We need the lid over the battery plug and power board of a small survey aircraft, 300 a year. It closes an opening in the top of the body and must continue the body's outer curve.

Datum: middle of the opening, on the ledge that the lid rests on; x forward, z outward. The opening is 152 mm long, 108 wide in front and 104 behind, with 13 mm corner radii and straight walls. The ledge is 14 wide along the sides and 6 at the ends. Flush in it, at x = 0 and y = ±44, sit two magnets of 6 mm diameter, the left one with its north pole down and the right one with its north pole up, so that their fields cancel at the compass. The body's crown stands 17 to 19 above the ledge and falls toward the sides.

A fingertip lifts the lid from a notch in the body at the left edge, 32 ahead of the middle. Suction at 20 m/s is about 4 N. It is opened for every flight, outdoors in dry weather. Keep it light.

The lid is all outer curve and is handled every flight, so I steam-mould it in the same foam as a body of this kind, as one light piece.

Solid foam up to 19 mm deep would waste mass. I hollow it from below to a skin 3.3 mm thick at the crown, and leave a rim to sit on the ledge, about 3.7 mm wide at the ends and 4.7 at the sides. A gap of 0.3 mm all round lets it drop in, and the edges lean 1 degree, which frees it from the mould and from the opening.

At y = ±44 the hollow stops at solid blocks 14 mm wide. Each has a pocket 6.1 mm across and 3 deep for a magnet, which then lies flush and meets the one in the ledge face to face. The left magnet is glued in with its north pole down and the right one with its north pole up, as in the ledge, so that both pairs attract. The two pairs have 4 N of suction to hold; their pull is to be tested. With no latch, nothing projects into the air or has to be worked by hand.

CAD program (CadQuery, mm):

```python
"""Middle hatch."""

import math
import cadquery as cq

DRAFT = 1
EDGE, TAIL_EDGE = 3, 4.2                   # trailing edges of panels and centre section, thick enough for the beads
SHELL, WING_SHELL = 4.5, 3.3               # foam walls; hollow, as the foam is a denser grade than EPO
BODY = [(-98, 61, 51, -57, 2.7, 0), (-130, 66, 59, -60, 2.9, 0), (-190, 72, 67, -62, 3.2, 0), (-260, 75, 71, -63, 3.4, 0),
        (-330, 75, 72, -63, 3.4, 40), (-400, 74, 70, -60, 3.3, 85), (-470, 73, 64, -56, 3.0, 94), (-540, 72, 54, -52, 2.5, 94),
        (-620, 68, 42, -45, 2.2, 90), (-700, 60, 36, -35, 2, 80), (-780, 50, 27, -22, 2, 62), (-840, 42, 21, -12, 2, 44), (-897, 34, 16, -4, 2, 30)]
STATIONS = [-98, -120, -148, -180, -215, -250, -285, -320, -355, -388, -418, -444, -466, -484, -499, -511, -521, -529, -536, -542,
            -547, -552, -557, -562, -568, -575, -584, -596, -612, -632, -656, -684, -714, -744, -774, -802, -824, -842, -856, -869, -883, -897]
CABIN_Y = 152
HATCHES = {"front": (-116, -270, 38, 48, 51, 5), "middle": (-323, -475, 54, 52, 51, -3), "rear": (-538, -654, 68, 70, 31, -2.5)}
HATCH_R, HATCH_GAP = 13, 0.3
LEDGE_SIDE = 14
HATCH_RIM = 4
MAGNET_D, MAGNET_H = 6, 3
ROOT_Y = 162
ROOT_LE, WING_TE, SWEEP = -549, -855, 16
WING_THICK, WING_CAMBER = 0.12, 0.021


def between(rows, x):
    """The row at x, on curves that pass through the given rows and never overshoot them."""
    rates = [[(v - u) / (b[0] - a[0]) for u, v in zip(a, b)] for a, b in zip(rows, rows[1:])]
    slopes = [rates[0], *([2 * p * q / (p + q) if p * q > 0 else 0 for p, q in zip(a, b)] for a, b in zip(rates, rates[1:])), rates[-1]]
    k = next((k for k in range(len(rows) - 2) if (x - rows[k + 1][0]) / (rows[k + 1][0] - rows[k][0]) <= 0), len(rows) - 2)
    h = rows[k + 1][0] - rows[k][0]
    t = (x - rows[k][0]) / h
    return [(1 + 2 * t) * (1 - t) ** 2 * a + t * (1 - t) ** 2 * h * p + t * t * (3 - 2 * t) * b + t * t * (t - 1) * h * q
            for a, b, p, q in zip(rows[k], rows[k + 1], slopes[k], slopes[k + 1])]


def closed(points):
    """A spline through the points, shut by a straight line."""
    return cq.Wire.assembleEdges([cq.Edge.makeSpline(points, parameters=list(range(len(points)))),
                                  cq.Edge.makeLine(points[-1], points[0])])


def ordinate(s, chord, thick, camber, side):
    """Height of the upper (side 1) or lower (-1) skin at the share s of the chord: NACA four-digit thickness on a reflexed mean line."""
    half = 5 * thick * (0.2969 * math.sqrt(s) - 0.126 * s - 0.3516 * s ** 2 + 0.2843 * s ** 3 - 0.1036 * s ** 4) + s * EDGE / 2
    return 6.75 * camber * chord * s * (1 - s) ** 2 + side * half


def skin_line(le, te, thick, camber, side, count=14):
    return [(le + s * (te - le), ordinate(s, le - te, thick, camber, side)) for s in ((k / count) ** 2 for k in range(count + 1))]


def wing_le(y):
    return ROOT_LE - (y - ROOT_Y) * math.tan(math.radians(SWEEP))


body_row = {x: between(BODY, x) for x in STATIONS}


def root_line(y, side):
    line = skin_line(wing_le(y), WING_TE, WING_THICK * (wing_le(y) - WING_TE), WING_CAMBER, side, 22)
    return [complex(*p) for p in line[:-1] + [(WING_TE, side * TAIL_EDGE / 2), (WING_TE - 60, side * TAIL_EDGE)]]


def outside_by(x, y, z):
    """How far a point lies outside the fuselage: a rounded body, filleted into the wing."""
    _, half, top, bottom, n, blend = body_row[x]
    high = top if z >= 0 else -bottom
    size = ((y / half) ** n + abs(z / high) ** n) ** (1 / n)
    body = (size - 1) * size ** (n - 1) / math.hypot((y / half) ** (n - 1) / half, abs(z / high) ** (n - 1) / high)
    if x > wing_le(y) + 130:
        return body
    line = root_line(y, 1 if z >= 0 else -1)
    feet = [((complex(x, z) - a) / (b - a), abs(b - a)) for a, b in zip(line, line[1:])]
    gap, hand = min((abs(t - min(max(t.real, 0), 1)) * step, t.imag) for t, step in feet)
    wing = max(gap if x >= line[0].real or (hand < 0) == (z >= 0) else -gap, y - ROOT_Y - 40)
    return min(body, wing) - max(blend - abs(body - wing), 0) ** 2 / (4 * max(blend, 1))


def reach(inside, far):
    """How far `inside` holds, from 0."""
    near = 0.0
    for _ in range(15):
        middle = (near + far) / 2
        near, far = (middle, far) if inside(middle) else (near, middle)
    return (near + far) / 2


def half_section(x, wall):
    """The left half of the cross-section at x, `wall` under the skin; walls thicken and meet toward the root and the trailing edge."""
    limit = CABIN_Y + min(x + 765, 0) * 1.5

    def inside(y, z):
        return outside_by(x, y, z) < -wall * (1 + (max(y - limit, 0) / 26) ** 2)

    wide = reach(lambda y: inside(y, 0) and inside(y, -1e-6), 220)
    quarters = []
    for side in (1, -1):
        steps = [wide * math.sin(math.pi / 2 * (1 - (1 - k / 48) ** 1.5)) for k in range(46)]
        fine = [cq.Vector(x, y, side * reach(lambda h: inside(y, side * h), 90)) for y in steps] + [cq.Vector(x, wide, 0)]
        run = [0]
        for a, b in zip(fine, fine[1:]):
            run.append(run[-1] + (b - a).Length)
        quarter = []
        for k in range(16):
            s = run[-1] * (0.2 * k / 16 + 0.8 * math.sin(k * math.pi / 32))
            i = sum(r <= s for r in run) - 1
            quarter.append(fine[i] + (fine[i + 1] - fine[i]) * ((s - run[i]) / (run[i + 1] - run[i])))
        quarters.append(quarter)
    return closed(quarters[0] + [cq.Vector(x, wide, 0)] + quarters[1][::-1])


def fuselage_skin():
    return cq.Solid.makeLoft([half_section(x, 0) for x in STATIONS])


def fuselage_hollow():
    return cq.Solid.makeLoft([half_section(x, SHELL) for x in STATIONS[:-4]])


def ledge_plane(name):
    front, rear, _, _, height, slope = HATCHES[name]
    tilt = math.radians(slope)
    return cq.Plane(origin=((front + rear) / 2, 0, height),
                    xDir=(math.cos(tilt), 0, -math.sin(tilt)),
                    normal=(math.sin(tilt), 0, math.cos(tilt)))


def hatch_prism(name, end, side, start=0.0, taper=0.0, radius=HATCH_R):
    """A hatch's outline, drawn in by `end` and `side`, rising from `start` above its ledge."""
    front, rear, wide_front, wide_rear, _, _ = HATCHES[name]
    half = (front - rear) / 2 - end
    corners = [(half, side - wide_front), (half, wide_front - side), (-half, wide_rear - side), (-half, side - wide_rear)]
    outline = cq.Sketch().polygon(corners + corners[:1]).vertices().fillet(radius)
    return cq.Workplane("XY", origin=(0, 0, start)).placeSketch(outline).extrude(34 - start, taper=taper)


def magnet_y(name):
    return (HATCHES[name][2] + HATCHES[name][3]) / 2 - LEDGE_SIDE + MAGNET_D / 2 + 2


def hatch_outside(name):
    skin = fuselage_skin().moved(ledge_plane(name).location.inverse)
    return (
        hatch_prism(name, HATCH_GAP, HATCH_GAP, 0, DRAFT, HATCH_R - HATCH_GAP)
        .intersect(cq.Workplane(obj=skin))
        .mirror("XZ", union=True)
    )


def hatch_room(name):
    lift = cq.Location(cq.Vector(0, 0, SHELL - WING_SHELL))
    hollow = fuselage_hollow().moved(ledge_plane(name).location.inverse * lift)
    magnet_post = (
        cq.Workplane("XY", origin=(0, 0, -2))
        .center(0, magnet_y(name) + 8)
        .slot2D(16 + MAGNET_D + 8, MAGNET_D + 8, 90)
        .extrude(36)
    )
    return (
        hatch_prism(name, HATCH_RIM, HATCH_RIM + 1, -1, DRAFT, HATCH_R - HATCH_RIM)
        .intersect(cq.Workplane(obj=hollow))
        .cut(magnet_post)
        .mirror("XZ", union=True)
    )


name = "middle"

magnets = (
    cq.Workplane("XY", origin=(0, 0, -1))
    .pushPoints([(0, magnet_y(name)), (0, -magnet_y(name))])
    .circle((MAGNET_D + 0.1) / 2)
    .extrude(MAGNET_H + 1)
)

result = hatch_outside(name).cut(hatch_room(name)).cut(magnets)
```
